- Glazing-bar look for the fixed roof slope of a small glass plant case; two wires per slope.
- Datum: the slope's lower edge, and the outer face of its glass.
- A lower metal edging covers the first 3.5 mm, and an upper one starts at 96.95 mm. Both stand 0.65 mm above the glass, and the wire is joined to both.
- The lid folds back over this slope. At the upper edging, the lid's own wires come to 1.89 mm above the glass, and play in the hinge lets them 0.1 mm lower.
- The folded lid lands on the wires about 4 mm from the lower edge. A 10 N push on it puts 5 N on each wire.
- Indoors, in sun.
- The case sells 20,000 a year, so 40,000 wires.

The folded lid sets the upper end. A 1.2 mm wire lapped on the upper edging would reach 0.65 + 1.2 = 1.85 mm above the glass, only 0.04 mm under the lid's wires, and the hinge's play would let them touch. So it ends against that edging, down on the glass, where it reaches only 1.2 mm.

The lower end laps the edging by 2.8 mm, which gives solder a good hold and puts metal close under the lid's landing point. The wire is 96.25 mm long. Its ends differ by 0.65 mm in height, a tilt of 0.4°, so it needs no bend.

It is C260 brass, straightened from coil and cropped.

The part in CadQuery (millimetres):

```python
"""Roof wire, drawn along x about its middle. In place, its lower end is 0.7 mm up from the slope's lower edge."""

from math import cos, radians, sin
import cadquery as cq

GLASS = 2
GLASS_PLAY = 0.3
STRIP = 0.5  # half-hard brass; thickness and inside radius
FACE = 3.5
THICK = GLASS + GLASS_PLAY + 2 * STRIP
CORNER = 2 * STRIP  # outside radius
FLAT = THICK / 2 - CORNER  # half of the flat on the channel's back
HOUSE_W = 137
ROOF_PITCH = 49
ROOF_SHORT = 2.2  # the fixed roof ends short of the apex, and the shut lid laps over it
WIRE, LAP = 1.2, 2.8
PITCH = radians(ROOF_PITCH)


def eave_edge(wall, pitch):
    """Reach of the lower edge of a leaning panel, which rests on a wall by its channel's inner corner."""
    return wall - THICK + CORNER * (1 + cos(pitch)) + FLAT * sin(pitch)


ROOF_Y = eave_edge(HOUSE_W / 2, PITCH)
SLOPE = ROOF_Y / cos(PITCH)
ROOF_WIRE_L = SLOPE - ROOF_SHORT - 2 * FACE + LAP
d = WIRE
length = ROOF_WIRE_L

result = cq.Workplane("YZ").circle(d / 2).extrude(length / 2, both=True)
```
